- Job: the fixed inner length of a drone's rotor arm, between the deck and a folding hinge.
- Datum: its inner end, distances outward along the arm.
- Deck clamp: a 30 mm bore that grips from 0 to 54 mm, with a 4 mm blind rivet through its top at 27 mm.
- Hinge: a socket for 30 mm, from 137 mm to its floor at 175 mm, with a 4 mm rivet through its top at 148 mm.
- The two rivets set the rotor upright, so they must agree in angle.
- Load: 80 N of rotor thrust upward at 527 mm, varying all through the flight.
- An 8 mm power loom and a 2.5 mm signal lead run inside, loosely wound round each other.
- A flanged rubber bush for a 28 mm bore is pressed 9 mm into the inner end and keeps the cables off its edge.
- Wet, with farm chemicals. 600 a year.

The worst bending is where the stub leaves the deck clamp: 80 N x 0.473 m = 38 N m. Drawn 6061 tube, 30 x 1 mm, has a section modulus of 639 mm³, so it sees 59 MPa against a yield of about 276. As the thrust varies, fatigue decides at the rivet holes, where the stress can rise threefold. The hinge's hole sees the more bending, at most 80 N x 0.379 m = 30 N m, or 47 MPa, which makes 142 MPa at its edge. Thrust that swings between nothing and 80 N puts 71 MPa either side of the mean there, against about 97 MPa that 6061-T6 bears for 500 million cycles. The top wall is also the one in compression, where cracks grow least. The 28 mm bore leaves the two cables plenty of room to lie loosely.

Sawn to 175 mm, it reaches from the clamp's inner end to the hinge socket's floor and weighs about 43 g.

Each rivet hole is 4.1 mm and goes through the top wall only, so the underside stays whole. Both are drilled in one clamping. If they were drilled separately, any twist between them would tilt the rotor. Anodising protects the tube.

The part in FreeCAD (millimetres):

```python
"""Arm stub. It runs outward along z from its inner end at z = 0; its top is toward +y."""

import FreeCAD as App
import Part
from FreeCAD import Vector

CLAMP_AT = 180
CLAMP_L = 54
TUBE_D = 30
TUBE_WALL = 1
RIVET_HOLE = 4.1
RIVET_AT = CLAMP_L / 2
HINGE_R = 338
FLANGE_T = 10
STUB_START = CLAMP_AT - CLAMP_L / 2
STUB_L = HINGE_R - FLANGE_T - STUB_START
Y = Vector(0, 1, 0)


def bore(shape, d, start, way, depth):
    return shape.cut(Part.makeCylinder(d / 2, depth, start, way))


def tube(d, wall, length):
    outer = Part.makeCylinder(d / 2, length)
    inner = Part.makeCylinder(d / 2 - wall, length)
    return outer.cut(inner)


length = STUB_L

p = tube(TUBE_D, TUBE_WALL, length)
for z in (RIVET_AT, length - RIVET_AT):
    p = bore(p, RIVET_HOLE, Vector(0, 0, z), Y, TUBE_D)

result = p
Part.show(result)
```
